Left upright of a shelf frame behind a cabinet. Sizes in mm from the post's lower end and front face; sideways from its axis.

- Cabinet side: 7 mm screws, 48 under a 12 head, at heights 70 and 530, 10 outward. At least 28 must enter the cabinet. A hex key's short leg must reach the heads.
- Steel track: 17 wide, 14 deep, 1,100 long, square-ended, set flush in the front from height 640. It needs a ledge to stand on and takes 35 mm screws at 690, 1,190 and 1,690.
- Rails, 55 high and 40 deep, on the inner face at 597.5 and 1,712.5: M8 studs 25 back; 10 mm dowels 31 back and 18 lower, entering 14.
- Pegboard batten, inner face: 4 mm screws at 678, 888 and 1,038, 18 back.
- Wall strap: 4 mm screw, rear, at 1,640.
- Two shelves, at 1,119 and 1,469, each put up to 67 N 151 in front. A hand on the upper one's corner adds 200 N, 290 in front. Their 300 deep fronts may drop 5.
- 2,000 a year.

Stiffness sets the section. Two shelves bend the post with 20 N·m above the cabinet. In ash, 40 mm square with the track groove cut out, the upper shelf's front drops about 2.2 mm. A 30 mm post would give over 8. But a hand on the upper shelf's corner adds 58 N·m, and if this post bears it alone with its top free, the front drops about 8 mm more: 10 in all, twice the 5 allowed. The wall strap is slack and doesn't hold the top. So the frame's designer is asked for a 40 x 40 x 3 steel angle, 40 long, screwed to the wall and, with a 4 mm screw, to the post's outer face at 1,640. Its pilot hole there is 2.8 wide, 15 deep and 25 back. With its top so held, the post keeps the drop under 3 mm. The strap stays, with its own pilot hole in the rear. The length of 1,740 ends level with the track and the top rail.

The groove is 17.8 wide and 14 deep. A router leaves round corners, so a 3.5 mm cross cut squares the lower end and the track stands flat on it. A shallow 2 mm run-out continues 30 below.

The rail inserts sit 25 back, which leaves 5 mm of wood between them and the groove floor. Counterbores 22 deep from the rear leave 18 under the connector heads. The key still reaches them, and 30 mm of screw enters the cabinet.

The post is planed and sawn, then routed and drilled. Its long edges are rounded 1.5 mm.

The model, in CadQuery:

```python
"""Left post. end is -1, 0 or 1 for the left, middle and right post."""

import cadquery as cq

T = 20
EDGE_R = 1.5
DOWEL_ROOM = 1
FOOT_H = 130
POST = 40
POST_L = 1740
HEIGHT = FOOT_H + POST_L
RAIL_H = 55
LOWER_RAIL_TOP = 755
RAIL_Z = (LOWER_RAIL_TOP - RAIL_H / 2, HEIGHT - RAIL_H / 2)
STUD_Y = 25
RAIL_DOWEL_D = 10
RAIL_DOWEL_IN_POST = 14
RAIL_DOWEL_Y, RAIL_DOWEL_DROP = 31, 18  # below and behind the stud
OUTER_FIX_Z, MIDDLE_FIX_Z = (200, 660), (200, 430, 660)
FIX_D = 7
FIX_HEAD = 12
FIX_GRIP, FIX_PLAY = 18, 1  # wood under the head, which a hex key's short leg reaches, and room round the screw
STRAP_Z = 1770
WALL_ANGLE_Y = 25  # a steel angle, level with the strap, holds the post's top to the wall
TRACK_W, TRACK_DEPTH, TRACK_L, TRACK_PLAY = 17, 14, 1100, 0.8
TRACK_Z = HEIGHT - TRACK_L
TRACK_SCREW_Z = (50, 550, 1050)
TRACK_SCREW_L = 35
TRACK_PILOT = 2.5
TRACK_GROOVE_W, GROOVE_R = TRACK_W + TRACK_PLAY, 3.5
RELIEF_W = 3.5  # a cross cut squares the groove's end for the track to stand on
RUN_OUT_Z, RUN_OUT_DEPTH = 740, 2  # on the outer posts the groove runs on below the track
PEG_Z = 988
BATTEN = 18
BATTEN_Y = 18
BATTEN_SCREW_L = 30
BATTEN_SCREW_Z = (-180, 30, 180)
PILOT_4 = 2.8
PILOT_DEPTH = 15
INSERT_DEPTH = 16
INSERT_8_HOLE = 10.5
FRONT = (0, -1, 0)
REAR = (0, 1, 0)
BOTH = (-1, 1)


class Holes:
    """Like holes: their mouths, the way they run, and their size."""

    def __init__(self, name, at, along, d, depth):
        self.name = name
        self.at = at
        self.along = along
        self.d = d
        self.depth = depth


def drill(body, patterns):
    for h in patterns:
        for p in h.at:
            body = body.cut(cq.Workplane(cq.Plane(origin=p, normal=h.along)).circle(h.d / 2).extrude(h.depth))
    return body


def post_fixings(end):
    """Where the connector screws pass the post, as (x, height above the floor)."""
    return [(end * (POST - T) / 2, z) for z in (OUTER_FIX_Z if end else MIDDLE_FIX_Z)]


def post_holes(end):
    fixings = post_fixings(end)
    patterns = [
        Holes("track pilots", [(0, TRACK_DEPTH, TRACK_Z + z - FOOT_H) for z in TRACK_SCREW_Z], REAR, TRACK_PILOT, TRACK_SCREW_L - TRACK_DEPTH + 1),
        Holes("connector counterbores", [(x, POST, z - FOOT_H) for x, z in fixings], FRONT, FIX_HEAD + FIX_PLAY, POST - FIX_GRIP),
        Holes("connector screws", [(x, 0, z - FOOT_H) for x, z in fixings], REAR, FIX_D + FIX_PLAY, FIX_GRIP + 3)]
    if end:
        patterns.append(Holes("strap pilot", [(0, POST, STRAP_Z - FOOT_H)], FRONT, PILOT_4, PILOT_DEPTH))
        patterns.append(Holes("wall angle pilot", [(end * POST / 2, WALL_ANGLE_Y, STRAP_Z - FOOT_H)], (-end, 0, 0), PILOT_4, PILOT_DEPTH))
    for s in [-end] if end else BOTH:
        x, inward = s * POST / 2, (-s, 0, 0)
        patterns += [
            Holes("M8 inserts", [(x, STUD_Y, z - FOOT_H) for z in RAIL_Z], inward, INSERT_8_HOLE, INSERT_DEPTH),
            Holes("rail dowels", [(x, RAIL_DOWEL_Y, z - RAIL_DOWEL_DROP - FOOT_H) for z in RAIL_Z], inward, RAIL_DOWEL_D, RAIL_DOWEL_IN_POST + DOWEL_ROOM),
            Holes("batten pilots", [(x, BATTEN_Y, PEG_Z + z - FOOT_H) for z in BATTEN_SCREW_Z], inward, PILOT_4, BATTEN_SCREW_L - BATTEN + 1)]
    return patterns


end = -1

post = (
    cq.Workplane("XY")
    .box(POST, POST, POST_L, centered=(True, False, False))
    .edges("|Z").fillet(EDGE_R)
)
groove = (
    cq.Workplane("XY", origin=(0, 0, TRACK_Z - FOOT_H))
    .box(TRACK_GROOVE_W, TRACK_DEPTH, POST_L, centered=(True, False, False))
)
relief = (
    cq.Workplane("XZ", origin=(0, 0, TRACK_Z - FOOT_H + RELIEF_W / 2))
    .slot2D(TRACK_GROOVE_W + RELIEF_W, RELIEF_W)
    .extrude(-TRACK_DEPTH)
)
post = post.cut(groove).cut(relief)
if end:
    run_out = (
        cq.Workplane("XY", origin=(0, 0, RUN_OUT_Z - FOOT_H))
        .box(TRACK_GROOVE_W, RUN_OUT_DEPTH, POST_L, centered=(True, False, False))
        .edges("|Y").fillet(GROOVE_R)
    )
    post = post.cut(run_out)

result = drill(post, post_holes(end))
```
